One guard protects each rotor of a square toy quadcopter in a bump. The worst is a corner hit at 1 m/s with 103 g behind it: 52 mJ on one guard, and its rim must not reach the blades.

Datum: the rotor axis and the pod's underside, z = 0, with x outward along the arm, at 45° to the craft's sides. The blades sweep 59.5 mm radius, with tips at z = 34.6 to 37.3. Neighbouring rotors are 147 mm away. Stay within 91 mm of the axis, above the floor at z = −23.7, and below z = 46.

You mount under the pod. There a cone sinks from 8.6 mm radius at z = 0 to a 3.8 mm boss at z = −2.7; the boss ends at z = −3.7 and takes a 1.7 × 5 screw. Two 2.25 mm holes sit at (6.4, ±3.2). Air holes fill the pod's inboard half and must stay open. Owners swap guards at home. We need 800,000 yearly.

A guard that bends absorbs a bump; a rigid one passes it to the screw. PP bends far and returns, and one moulding does it all.

A full ring would hit its neighbours: with its outer edge at 76 mm, two would overlap at 147 mm spacing. A flat wall touches at 45° either side of the arm, so an arc of 102° covers both places. The rim's inner edge is at 71 mm, 11.5 mm from the blades. It is a channel 5 × 2 mm with 0.7 mm walls, light for its stiffness. A tab at its middle rises past the blades' level.

Three spokes, 38° apart, curve up to the rim. Each is a flat oval on a keel 6.4 mm deep at the pod, where bending is greatest, and 2 at the rim. I estimate 55 mJ before contact, a thin margin to be tested.

The plate seats in the cone and, but for a small cup round the boss, covers only the outboard side. Two pegs stop it turning on its single screw.

CAD program (CadQuery, mm):

```python
"""Guard. Three spokes rise to the rim from a plate that seats on the pod's dish and bears on its edge.

Here the pod's underside is at z = -8.3 (POD_Z), not 0: add 8.3 to a height in this program to get the brief's.
"""

import math
import cadquery as cq

WALL = 0.9
DRAFT = 1
LEAD_IN = 0.3
POD_Z = -8.3
CLEAR = 1.9
RIM_R, RIM_W, RIM_H, RIM_Z, RIM_ARC, RIM_WALL, RIM_ROUND = 73.5, 5, 2, 25, 102, 0.7, 1.1
TAB_L, TAB_T, TAB_H = 17, 2.2, 4
SPOKE_ANGLE, SPOKE_OFFSET, SPOKE_W, SPOKE_TIP_W, SPOKE_T = 38, 1.6, 4.4, 3.5, 1
KEEL_W, KEEL_ROOT_W, KEEL_DEPTH, KEEL_TIP_DEPTH = 0.7, 0.92, 6.4, 2
GUARD_PLATE_T, GUARD_PLATE_R = 1.2, 10.5
SPOKE_Z = POD_Z - GUARD_PLATE_T / 2
SPOKE_PATH = [(9, SPOKE_Z), (22, SPOKE_Z), (67, 6), (RIM_R - RIM_W / 2, RIM_Z)]
GUARD_BOSS_D = 3.8
GUARD_BOSS_Z = -12
GUARD_FLOOR = 1
GUARD_PEG_D = 2
GUARD_PEGS = [(6.4, 3.2), (6.4, -3.2)]
DISH_R = 8.6
DISH_Z = -11


def tan(degrees):
    return math.tan(math.radians(degrees))


def pillar(d, z0, z1, draft=DRAFT):
    """A round boss or hole, d across at z0, that widens toward z1."""
    height = abs(z1 - z0)
    cone = cq.Solid.makeCone(d / 2, d / 2 + height * tan(draft), height, cq.Vector(0, 0, z0), cq.Vector(0, 0, z1 - z0))
    return cq.Workplane(obj=cone)


def peg(d, tip, root, draft=DRAFT):
    """A boss or pin, d across behind its chamfered tip, that widens toward its root."""
    neck = tip + math.copysign(LEAD_IN, root - tip)
    return pillar(d - 2 * LEAD_IN, tip, neck, 45).union(pillar(d, neck, root, draft))


def rim(wall):
    """The guard's rim with its round ends, or with a wall the channel under it."""
    half = RIM_W / 2 - wall
    inner, outer = RIM_R - half, RIM_R + half
    c, s = math.cos(math.radians(RIM_ARC / 2)), math.sin(math.radians(RIM_ARC / 2))
    tip_x, tip_y = RIM_R * c - half * s, RIM_R * s + half * c
    return (
        cq.Workplane("XY", origin=(0, 0, RIM_Z - wall))
        .moveTo(inner * c, -inner * s)
        .threePointArc((inner, 0), (inner * c, inner * s))
        .threePointArc((tip_x, tip_y), (outer * c, outer * s))
        .threePointArc((outer, 0), (outer * c, -outer * s))
        .threePointArc((tip_x, -tip_y), (inner * c, -inner * s))
        .close()
        .extrude(RIM_H)
        .faces(">Z")
        .edges()
        .fillet(RIM_ROUND - wall)
    )


def keel_section(place, depth):
    points = [(-KEEL_ROOT_W / 2, 0), (-KEEL_W / 2, -depth), (KEEL_W / 2, -depth), (KEEL_ROOT_W / 2, 0)]
    return cq.Wire.makePolygon([place.toWorldCoords(p) for p in points], close=True)


def spoke():
    """A flat oval on a deep keel, which runs from the cup into the rim's channel. With them a guard takes 55 mJ, a bump at 1 m/s, before its rim comes to the blades' tips."""
    path, ovals, keels = cq.Edge.makeBezier([cq.Vector(r, 0, z) for r, z in SPOKE_PATH]), [], []
    for t in (k / 10 for k in range(11)):
        place = cq.Plane(path.positionAt(t), xDir=(0, 1, 0), normal=path.tangentAt(t))
        width, depth = SPOKE_W + (SPOKE_TIP_W - SPOKE_W) * t, KEEL_DEPTH + (KEEL_TIP_DEPTH - KEEL_DEPTH) * t**2.5
        center = place.origin + place.zDir * (1.1 if t == 1 else 0)
        ovals.append(cq.Wire.makeEllipse(SPOKE_T / 2, width / 2, center, place.zDir, place.yDir))
        if t == 1:
            place = cq.Plane(place.origin + place.zDir * 2, xDir=(0, 1, 0), normal=(0, 0, 1))
        keels.append(keel_section(place, depth))
    at_cup = cq.Plane((GUARD_BOSS_D / 2, 0, DISH_Z - GUARD_PLATE_T / 2), xDir=(0, 1, 0), normal=(1, 0, 0))
    web = cq.Solid.makeLoft([keel_section(at_cup, at_cup.origin.z - GUARD_BOSS_Z + GUARD_FLOOR - 0.2), keels[0]])
    return cq.Workplane(obj=cq.Solid.makeLoft(ovals).fuse(cq.Solid.makeLoft(keels), web).clean())


def guard_socket():
    hole = cq.Workplane("XY", origin=(0, 0, GUARD_BOSS_Z - GUARD_FLOOR)).circle(CLEAR / 2).extrude(GUARD_FLOOR)
    return pillar(GUARD_BOSS_D + 0.1, GUARD_BOSS_Z, POD_Z).union(hole)


cup = GUARD_BOSS_D + 0.1 + 2 * WALL

# The tab: a drafted bar along the rim, with round ends
half_tab = math.degrees((TAB_L - TAB_T) / 2 / RIM_R)
tab_z0, tab_z1 = RIM_Z + RIM_H - 0.4, RIM_Z + RIM_H + TAB_H
foot, crest = TAB_T / 2, TAB_T / 2 - (tab_z1 - tab_z0) * tan(3)
tab_bar = (
    cq.Workplane("XZ")
    .polyline([(RIM_R - foot, tab_z0), (RIM_R + foot, tab_z0), (RIM_R + crest, tab_z1), (RIM_R - crest, tab_z1)])
    .close()
    .revolve(2 * half_tab, (0, 0, 0), (0, 1, 0))
    .rotate((0, 0, 0), (0, 0, 1), -half_tab)
)
tab_end = (
    cq.Workplane("XZ")
    .polyline([(RIM_R, tab_z0), (RIM_R + foot, tab_z0), (RIM_R + crest, tab_z1), (RIM_R, tab_z1)])
    .close()
    .revolve(180, (RIM_R, 0, 0), (RIM_R, 1, 0))
    .rotate((0, 0, 0), (0, 0, 1), half_tab)
)
tab = tab_bar.union(tab_end).union(tab_end.mirror("XZ")).faces(">Z").edges().fillet(0.6)

# The plate: a dished disc, trimmed to its outline
seat = [(GUARD_BOSS_D / 2, DISH_Z), (DISH_R, POD_Z), (GUARD_PLATE_R, POD_Z)]
plate_h = POD_Z - GUARD_BOSS_Z + GUARD_FLOOR
outline = (
    cq.Workplane("XY", origin=(0, 0, GUARD_BOSS_Z - GUARD_FLOOR))
    .polyline([(0, -3), (4.4, -9.4), (GUARD_PLATE_R + 2, -9.4), (GUARD_PLATE_R + 2, 9.4), (4.4, 9.4), (0, 3)])
    .close()
    .extrude(plate_h)
    .union(cq.Workplane("XY", origin=(0, 0, GUARD_BOSS_Z - GUARD_FLOOR)).circle(cup / 2 + 0.6).extrude(plate_h))
)
plate = (
    cq.Workplane("XZ")
    .polyline(seat + [(r, z - GUARD_PLATE_T) for r, z in seat[::-1]])
    .close()
    .revolve(360, (0, 0, 0), (0, 1, 0))
    .intersect(outline)
)

guard = rim(0).cut(rim(RIM_WALL)).union(tab).union(plate)
arm = spoke()
for side in (-1, 0, 1):
    guard = guard.union(arm.translate((0, side * SPOKE_OFFSET, 0)).rotate((0, 0, 0), (0, 0, 1), side * SPOKE_ANGLE))
guard = guard.union(pillar(cup, GUARD_BOSS_Z - GUARD_FLOOR, DISH_Z - 0.1))
for x, y in GUARD_PEGS:
    guard = guard.union(peg(GUARD_PEG_D, POD_Z + WALL, SPOKE_Z - 0.6).translate((x, y, 0)))
guard = guard.cut(guard_socket())

result = guard
```
